- Closes one end of the electrical cabinet in a welding robot's base, and brings in five outside cables.
- It fills an upright opening between two steel walls 434 mm apart, 325 mm high, with steel sheet ends above and below. Its lower edge is 272 mm above the floor. The end above is 6 mm thick; it slopes 450 mm outward under the robot's bed, then stands upright from 725 to 845 mm above the floor.
- Cable glands: one M32, one M25, three M16. Their locknuts measure 41, 32 and 22 mm across flats and are tightened from inside.
- Mains isolator: body 45 mm, front 66 mm square, four M4 screws on a 48 mm square.
- Reset button: M22, collar 30 mm.
- The isolator and button must be easy to reach above the cables.
- Dust and spatter outside; the cabinet stays closed.
- 60 a year.

Everything here is holes in a flat wall, so I laser-cut one S235 plate, 434 x 325 mm, weld it in and paint it with the base. It is 6 mm thick like the end above, so both can be cut from the same sheet.

The five glands stand in one row, 70 mm above the lower edge at 56 mm pitch. Between the M32 locknut and its M16 neighbour that leaves about 20 mm for a spanner. Each gland hole is 0.5 mm over its thread.

Isolator and reset button are not on this plate, because they would not be easy to reach here. At 150 mm above the glands, their centres would be 272 + 220 = 492 mm above the floor, 108 mm under the 600 mm that IEC 60204-1 asks for, and 450 mm in under the bed. This plate ends at 597 mm, so no place on it is high enough. Both go on the upright face of the end above, 790 mm above the floor. That is 448 mm above the glands, so hanging cables don't cover them.

No hand gets to the button's locknut behind that face, because a bed rib in the way leaves gaps only about 50 mm high. So both go on a 6 mm plate of their own, which is wired first and then screwed on from outside, with a gasket, over an opening in that face. Its thickness gives the isolator's M4 screws 1.5 diameters of thread and needs no nuts behind. The isolator's body passes through a 47 mm hole, and the button through one of 22.5 mm. Their centres are 90 mm apart, which leaves 42 mm between the isolator's front and the button's collar. Gasket and paint would cut this plate off from earth, so it has an M5 stud on its back for an earth wire.

I ask the designer of the end above for that plate, 200 x 90 mm, and for an opening of 160 x 56 mm in the upright face, with four M5 threads round it at 180 x 60 mm, all centred 790 mm above the floor.

CAD program (OpenSCAD, mm):

```openscad
// Inlet waist.

$fn = 96;

BASE_D = 450;
WAIST_BOTTOM = 272;
WAIST_TOP = 597;
SKIN_T = 8;
WRAP_T = 6;
BASE_INNER = BASE_D - 2 * SKIN_T;
WAIST_H = WAIST_TOP - WAIST_BOTTOM;
GLAND_SPOTS = [for (y = row(5, 56, -56)) [y, 70]];  // positioner's power, signals and encoder, mains, welder's signals
GLAND_THREADS = [32, 16, 16, 25, 16];
eps = 0.1;

function row(count, pitch, middle = 0) =
    [for (k = [0 : count - 1]) middle + (k - (count - 1) / 2) * pitch];

// Hole through the wrap along x, at a spot given by y and z.
module gland_hole(spot, d) {
    translate([-eps, spot[0], spot[1]])
        rotate([0, 90, 0])
            cylinder(d = d, h = WRAP_T + 2 * eps);
}

difference() {
    translate([0, -BASE_INNER / 2, 0])
        cube([WRAP_T, BASE_INNER, WAIST_H]);
    for (i = [0 : len(GLAND_SPOTS) - 1])
        gland_hole(GLAND_SPOTS[i], GLAND_THREADS[i] + 0.5);
}
```
